This is the floor of the turning tower, 20 a year.

Datum: swivel axis. Underneath sits a seat ring, 320 outside and 150 inside, 12 mm thick; sixteen M16 screws on a 270 circle go down through floor and ring into the drive. On top stand four columns, each 103 × 44 mm, their centres 197 mm fore and aft and 168 to the sides. Upright 8 mm walls and gussets join the columns to each other and to the floor. The outermost of these ends at a radius of 336. Between the front and rear columns, two 12 mm lugs on each side hold a lift cylinder, 88 mm ahead of the axis and 172 to the side. Each cylinder presses down with up to 20 kN.

The load's tipping moment of 14 kN·m presses each front column down with 18 kN and lifts each rear one as much. Thirteen hoses and cables come up through the middle. Nine of them run back across the floor, where they shift as the tower turns.

A round floor 700 mm across holds every upright, with 14 mm left for a weld outside the last of them. I cut it from 15 mm S355 plate.

On its own the plate would be too thin. A column's centre is 99 mm outside the seat ring, and 18 kN on that lever over the column's width of 103 mm would make about 460 MPa. The walls and gussets welded to the plate are deep and spread this load, with the floor as their lower flange. None of them crosses the seat ring, though, so the plate still bends between them and the ring. At the front wall this gap is 88 mm. The moment puts at most 14 kN·m / (π × 160²) = 174 N/mm on the ring's rim, and with both edges of the gap held by their welds that makes about 205 MPa, against a yield of 355. Each lift cylinder presses 33 mm outside the ring: 20 kN on that lever, spread over 116 mm of rim, makes about 150 MPa, and the moment adds some 70 there. A plate thick enough alone would only add weight.

The screws are countersunk, in 17.5 mm holes with 33.6 mm sinks, because hoses and cables slide over them. The centre hole is 140. It passes the bundle and overlaps the seat ring's bore by 5 mm all round, so the two can be welded there as well. Its upper edge is rounded to a radius of 5 mm, because nine hoses and cables turn over it and shift there, and on a square edge they can chafe through. The rounding is cut before the floor is welded in.

CAD program (build123d, mm):

```python
"""Turntable."""

import math
from build123d import *

DECK_T = 15
CLEAR = {3: 3.4, 4: 4.5, 6: 6.6, 8: 9, 10: 11, 12: 13.5, 16: 17.5, 20: 22}
SINK = {12: 26.9, 16: 33.6}  # ISO 10642 heads
SLEW_OUTER_PCD = 270
TABLE_D, TABLE_HOLE, HOLE_ROUND = 700, 140, 5  # hoses and cables turn over the hole's rounded upper edge
CUT = Mode.SUBTRACT


def circle_of(d, count, start=0):
    return [(d / 2 * math.cos(a := math.radians(start + k * 360 / count)), d / 2 * math.sin(a)) for k in range(count)]


def countersunk(points, top, d):
    with Locations(*[(x, y, top) for x, y in points]):
        CounterSinkHole(CLEAR[d] / 2, SINK[d] / 2, counter_sink_angle=90)


with BuildPart() as table:
    with BuildSketch():
        Circle(TABLE_D / 2)
        Circle(TABLE_HOLE / 2, mode=CUT)
    extrude(amount=DECK_T)
    fillet(min(table.edges().group_by(Axis.Z)[-1], key=lambda e: e.radius), HOLE_ROUND)
    countersunk(circle_of(SLEW_OUTER_PCD, 16), DECK_T, 16)

result = table.part
```
